Hinged doors guard the upper half of a packing machine, two to a face. This one closes a plain half, left or right.

- Datum: floor level at the middle of the face; sizes run toward the hinges.
- Opening: 0 to 550 mm across, 870 to 1,845 mm up. A second door meets it at 0.
- Hinges: M6 screws at 525 mm, 16 mm above and below 990, 1,370 and 1,750 mm.
- Bow handle: M8, 120 mm between holes.
- Catch: one M4 at 28 mm across, 892 mm up. Guard switch: M4 at 16 and 44 mm, 1,828 mm up.
- Operators must see through it, and it must survive knocks.
- Gaps along the edges: at most 4 mm, so that fingertips stay out.
- The room's temperature may vary by 20 K.
- 120 a year, both hands.

Seeing through it and taking knocks points to polycarbonate. At 8 mm the sheet needs no frame, and the door weighs about 5 kg on three hinges.

It is routed to 545.5 x 969 mm with 6 mm corners. That leaves 3 mm at the top, the foot and the hinges, and 1.5 mm at the middle, where the other door adds as much again. All gaps along the edges stay under 4 mm. Over 20 K the height changes by about 969 x 0.00007 x 20 = 1.4 mm, so the door doesn't bind.

All holes are plain and go straight through, with no countersinks. Turned over, the same door hangs on the other side, so left and right are one part. Hinge holes are 6.6 mm, those for catch and switch 4.5 mm.

The handle's 9 mm holes are 48.5 mm from the free edge, where a pull has the most leverage on catch and switch, and centred at 1,380 mm, within easy reach.

The model, in build123d:

```python
"""Door."""

from build123d import *

HALF = 600  # half the cabinet's side
TUBE = 50
INNER = HALF - TUBE
DECK_Z = 870
TOP_Z = 1895
HANDLE_PITCH = 120
DOOR_T = 8
DOOR_GAP = 3
HINGE_Z = (990, 1370, 1750)
HINGE_HOLE = (25, 16)
DOOR_HANDLE_AT, DOOR_HANDLE_Z = 50, 1380
DISCHARGE_NOTCH, MAGAZINE_NOTCH, CONTROL_NOTCH = ((33, 1106), (72, 1018)), ((130, 1169),), ((105, 1169),)  # steps: from the middle, up to
CATCH_UP = 22
CATCH_AT = 28
MULLION_AT = (20, 530)
SWITCH_AT = 30
ACTUATOR_HOLE = 14
ACTUATOR_Z = 1828
PACKET = (22, 46, 85)
FEED_Z, FEED_HEADROOM = 1198, 4  # the infeed belt's top, and the room over a packet
PUSHER_Z = FEED_Z + PACKET[2] + FEED_HEADROOM
FEED_COVER_H = 12
FEED_TOP = PUSHER_Z + FEED_COVER_H
CLEAR = {3: 3.4, 4: 4.5, 5: 5.5, 6: 6.6, 8: 9, 10: 11, 12: 13.5}
UP = (0, 0, 1)
UNDER = (Align.CENTER, Align.CENTER, Align.MAX)
CUT = Mode.SUBTRACT


def frame(at, z=UP, x=None):
    return Location(Plane(origin=at, z_dir=z, x_dir=x))


def drill(spots, face, d, depth, lead=0):
    """Holes at spots on a face that looks toward `face`; lead chamfers their mouths."""
    with Locations(*[frame(at, face) for at in spots]):
        Cylinder(d / 2, depth, align=UNDER, mode=CUT)
        if lead:
            Cone(d / 2, d / 2 + lead, lead, align=UNDER, mode=CUT)


def outline(points, plane=Plane.XY, radius=0):
    """Corners take `radius`, or their own as a third value."""
    with BuildSketch(plane) as sketch:
        with BuildLine():
            Polyline(*[p[:2] for p in points], close=True)
        make_face()
        for x, y, r, *_ in [(*p, radius) for p in points]:
            if r:
                fillet(sketch.vertices().sort_by_distance((x, y, 0))[0], r)
    return sketch.sketch


NOTCHES = {"Discharge door": DISCHARGE_NOTCH, "Magazine door": MAGAZINE_NOTCH, "Control door": CONTROL_NOTCH}


def door_foot(piece):
    """Where its lower catch is, from the middle of the face, and the height that it stands over."""
    if piece == "Feed door":
        return MULLION_AT[0], FEED_TOP
    return CATCH_AT + (NOTCHES[piece][-1][0] if piece in NOTCHES else 0), DECK_Z


piece = "Door"
window = None

catch, sill = door_foot(piece)
x0, x1, y0, y1 = DOOR_GAP / 2, INNER - DOOR_GAP, sill + DOOR_GAP, TOP_Z - TUBE - DOOR_GAP
foot, edge = [], x0
for x, y in NOTCHES.get(piece, ()):
    foot, edge = [*foot, (edge, y), (x, y)], x
with BuildPart() as part:
    extrude(outline([*foot, (edge, y0), (x1, y0), (x1, y1), (x0, y1)], Plane.XY.offset(-DOOR_T / 2), 6), DOOR_T, dir=UP)
    top = DOOR_T / 2
    drill([(INNER - HINGE_HOLE[0], z + side * HINGE_HOLE[1], top) for z in HINGE_Z if z > sill for side in (-1, 1)], UP, CLEAR[6], DOOR_T)
    drill([(DOOR_HANDLE_AT, DOOR_HANDLE_Z + side * HANDLE_PITCH / 2, top) for side in (-1, 1)], UP, CLEAR[8], DOOR_T)
    drill([(catch, sill + CATCH_UP, top), *((SWITCH_AT + side * ACTUATOR_HOLE, ACTUATOR_Z, top) for side in (-1, 1))], UP, CLEAR[4], DOOR_T)
    if window:
        a, b, low, high = window
        extrude(outline([(a, low), (b, low), (b, high), (a, high)], radius=8), DOOR_T, both=True, mode=CUT)

result = part.part
```
